A cylindrical drill drive, 19 mm across, lies in the bed of a saddle and must not turn under 0.6 Nm; a dowel in the saddle already fixes it lengthwise. Design the upper half of this clamp, five a year. The saddle is 40 mm wide and 58 mm long, and its top face lies 5 mm below the drive's axis. It has four M3 threads, 15.5 mm to either side and 5 mm in from each end. On top of the clamp stands an 11 mm post for tracking markers, 8 mm from the upper end, with an M3 screw down its middle and two 2 mm dowels, 7.2 mm apart along the drive, standing out 3 mm. The post's foot may be at most 17 mm above the drive's axis.

Friction has to hold 0.6 Nm at a radius of 9.5 mm, or 63 N, which four M3 screws do easily if the cap bears on the drive and not on the saddle. So I leave a 0.5 mm gap between the two.

The cap is milled from 7075 to the saddle's outline, 40 x 58 mm, and is 19.5 mm high. Its groove has a round roof of 19.08 mm and straight sides equally far apart below the drive's axis, so that it can drop on from above. At the drive's own 19 mm it would jam if milled a few hundredths under size, so roof and sides are milled to between 19.05 and 19.1 mm across. The roof comes to bear 0.04 mm lower for it, which leaves 0.46 mm of the gap. The screw heads are sunk 4 mm. Over the groove 5.5 mm of metal remains. The post's M3 thread goes right through this, and the two dowel holes are 3.4 mm deep, so the dowels never reach the drive. They are 0.03 mm over size, so the post lifts off and goes back on by hand. Over 7.2 mm this play lets it turn 0.24 degrees either way, which the tracking camera sees as 0.65 mm at a drill tip 156 mm from the post. The cap too can go back 0.2 mm off either way along the drive, as its M3 screws pass through 3.4 mm holes. The groove's play also lets it sit askew, by up to 0.1 mm over its 58 mm, which makes 0.23 mm at the drill tip, 135 mm from the cap's middle. So the markers must be calibrated to the drill again each time the post or the cap has been off.

The part in build123d (millimetres):

```python
"""Clamp cap."""

import math
from functools import cache
from build123d import *

PIN_LOOSE = 0.03
THREAD_PITCH = {1.6: 0.35, 2: 0.4, 2.5: 0.45, 3: 0.5, 4: 0.7, 5: 0.8, 6: 1, 10: 1.5, 12: 1, 16: 1.5}
CLEARANCE = {1.6: 1.8, 2: 2.4, 2.5: 2.9, 3: 3.4, 4: 4.5, 5: 5.5, 6: 6.6}
CAP_HEAD = {1.6: (3, 1.5), 2: (3.8, 1.5), 2.5: (4.5, 2), 3: (5.5, 2.5), 4: (7, 3), 5: (8.5, 4), 6: (10, 5), 10: (16, 8)}  # ISO 4762: diameter, key
DOWN = (0, 0, -1)
CLAMP_W = 40
CLAMP_Y = (-90, -32)
CLAMP_Z = (45, 65)
CLAMP_SCREWS = (15.5, (-37, -85))
DRILL_Z = 50
DRIVE_OD = 19
GROOVE_W = DRIVE_OD + 0.08  # so that the cap drops on; milled to between 19.05 and 19.1
CLAMP_SUNK = 4
STAR_PIN = 2
SMALL_POST_PINS = 7.2
SMALL_STAR_Y = -40


def polar(radius, angle):
    return radius * math.cos(math.radians(angle)), radius * math.sin(math.radians(angle))


def bolt_circle(diameter, angles, z, first=0, centre=(0, 0)):
    """Points on a circle; angles is their count or their list."""
    if isinstance(angles, int):
        angles = [first + k * 360 / angles for k in range(angles)]
    return [(centre[0] + polar(diameter / 2, a)[0], centre[1] + polar(diameter / 2, a)[1], z) for a in angles]


def mouths(points, way):
    return Locations(*[Plane(p, z_dir=way).location for p in points])


def drilled(points, way, diameter, depth, mode=Mode.SUBTRACT):
    with mouths(points, way):
        Cylinder(diameter / 2, depth, align=(Align.CENTER, Align.CENTER, Align.MIN), mode=mode)


def tapped(points, way, size, depth, through=False):
    """Threads at the major diameter; a blind one has its core drilled on past the tap."""
    drilled(points, way, size, depth)
    if not through:
        drilled(points, way, size - THREAD_PITCH[size], depth + 2.5 * THREAD_PITCH[size])


def counterbored(points, way, size, depth, sunk):
    drilled(points, way, CLEARANCE[size], depth)
    drilled(points, way, CAP_HEAD[size][0] + (0.2 if size < 2 else 0.5), sunk)


def slab(x, y, z, mode=Mode.ADD):
    """A box between three pairs of coordinates."""
    with Locations((min(x), min(y), min(z))):
        Box(abs(x[1] - x[0]), abs(y[1] - y[0]), abs(z[1] - z[0]), align=(Align.MIN,) * 3, mode=mode)


def post_pins(spacing, centre, z):
    return bolt_circle(spacing, 2, z, 90, centre)


def clamp_screws(z):
    return [(side * CLAMP_SCREWS[0], y, z) for y in CLAMP_SCREWS[1] for side in (1, -1)]


@cache
def make_clamp_cap():
    """Four screws draw it over a gap onto the drill drive. Y runs up along the drive, whose axis is at x = 0, z = 50;
    the saddle's top face is at z = 45, and its upper end at y = -32."""
    z0, z1 = CLAMP_Z[0] + 0.5, CLAMP_Z[1]
    with BuildPart() as cap:
        with BuildSketch(Plane.XY.offset(z0)):
            with Locations((0, sum(CLAMP_Y) / 2)):
                RectangleRounded(CLAMP_W, CLAMP_Y[1] - CLAMP_Y[0], 1.5)
        extrude(amount=z1 - z0)
        drilled([(0, CLAMP_Y[0], DRILL_Z)], (0, 1, 0), GROOVE_W, CLAMP_Y[1] - CLAMP_Y[0])
        slab((-GROOVE_W / 2, GROOVE_W / 2), CLAMP_Y, (z0, DRILL_Z), Mode.SUBTRACT)
        counterbored(clamp_screws(z1), DOWN, 3, z1 - z0, CLAMP_SUNK)
        tapped([(0, SMALL_STAR_Y, z1)], DOWN, 3, z1 - DRILL_Z - DRIVE_OD / 2 + 0.2, through=True)
        drilled(post_pins(SMALL_POST_PINS, (0, SMALL_STAR_Y), z1), DOWN, STAR_PIN + PIN_LOOSE, 3.4)
    return cap.part


result = make_clamp_cap()
```
